A 20 ml glass bottle of hexane or isopropanol hangs in a reservoir and is pressed with nitrogen at 0.5 bar, 0.8 at the relief. Its cap closes it, carries it, and holds the stem for gas and solvent.

Lid top is z = 0. The lid has a 35 mm hole and is 3 mm thick; cap and bottle lift out through it by hand. The bottle has a GL18 neck (18 mm, 3 mm pitch, thread 12 long). Its mouth seals on a flat ring, 18.4 mm outside and 1.2 thick.

The stem comes from above: a collar 14 mm across and 2 thick, an M5 stud reaching 10.5 mm below the collar, and an O-ring of 6 x 1.5 under it. The collar should lie flush. Annual need: 200.

Everything here touches solvent or its vapour, so the cap is turned from PTFE. It creeps under load, so the walls are thick and the bottle may need retightening now and then.

A 42 mm flange, 8 high, rests on the lid and is the grip for lifting. Below it a 34.5 mm spigot drops 17 mm through the 35 mm hole and leaves over 8 mm of wall round the neck. The neck thread is 7.5 mm long, 2.5 turns. Above it a relief of 18.6 mm takes the flat seal. At 0.8 bar the bottle is pushed off with 0.08 × 254 = 20 N, little for that thread.

On top, a recess 14.2 mm across and 2 deep takes the collar flush. Under it a gland 9.1 mm across and 1.15 deep squeezes the 1.5 mm O-ring by 23%. The M5 thread runs through the 9.85 mm left, so the stud stops 0.5 mm short of the neck's floor.

The part in FreeCAD (millimetres):

```python
"""Bottle cap."""

import math
import FreeCAD as App
import Part
from FreeCAD import Vector

CAP_D, CAP_H, CAP_SPIGOT, CAP_DROP, NECK_DEPTH = 42, 8, 35, 17, 12
STEM_COLLAR = (14, 2)
STEM_GLAND = (9.1, 1.15)

NECK_D = 18
NECK_RELIEF = (18.6, 4.5)
NECK_FLOOR = NECK_DEPTH - CAP_DROP
COLLAR_SEAT_D, COLLAR_FLOOR = STEM_COLLAR[0] + 0.2, CAP_H - STEM_COLLAR[1]
GLAND_FLOOR = COLLAR_FLOOR - STEM_GLAND[1]
CAP_HOLE = 5
RIM_R = 1

spigot, relief, seat, gland = CAP_SPIGOT / 2 - 0.25, NECK_RELIEF[0] / 2, COLLAR_SEAT_D / 2, STEM_GLAND[0] / 2

# half section (r, z), from the rounded rim inwards and back up the outside
profile = [
    (CAP_D / 2 - RIM_R, CAP_H),
    (seat, CAP_H),
    (seat, COLLAR_FLOOR),
    (gland, COLLAR_FLOOR),
    (gland, GLAND_FLOOR),
    (CAP_HOLE / 2, GLAND_FLOOR),
    (CAP_HOLE / 2, NECK_FLOOR),
    (relief, NECK_FLOOR),
    (relief, NECK_FLOOR - NECK_RELIEF[1]),
    (NECK_D / 2, NECK_FLOOR - NECK_RELIEF[1]),
    (NECK_D / 2, -CAP_DROP),
    (spigot - 1, -CAP_DROP),
    (spigot, 1 - CAP_DROP),
    (spigot, 0),
    (CAP_D / 2, 0),
    (CAP_D / 2, CAP_H - RIM_R),
]
points = [Vector(r, 0, z) for r, z in profile]
bend = RIM_R * math.sqrt(0.5)
rim = Part.Arc(points[-1], Vector(CAP_D / 2 - RIM_R + bend, 0, CAP_H - RIM_R + bend), points[0])

half_section = Part.Face(Part.Wire(Part.makePolygon(points).Edges + [rim.toShape()]))
result = half_section.revolve(Vector(0, 0, 0), Vector(0, 0, 1), 360)
Part.show(result)
```
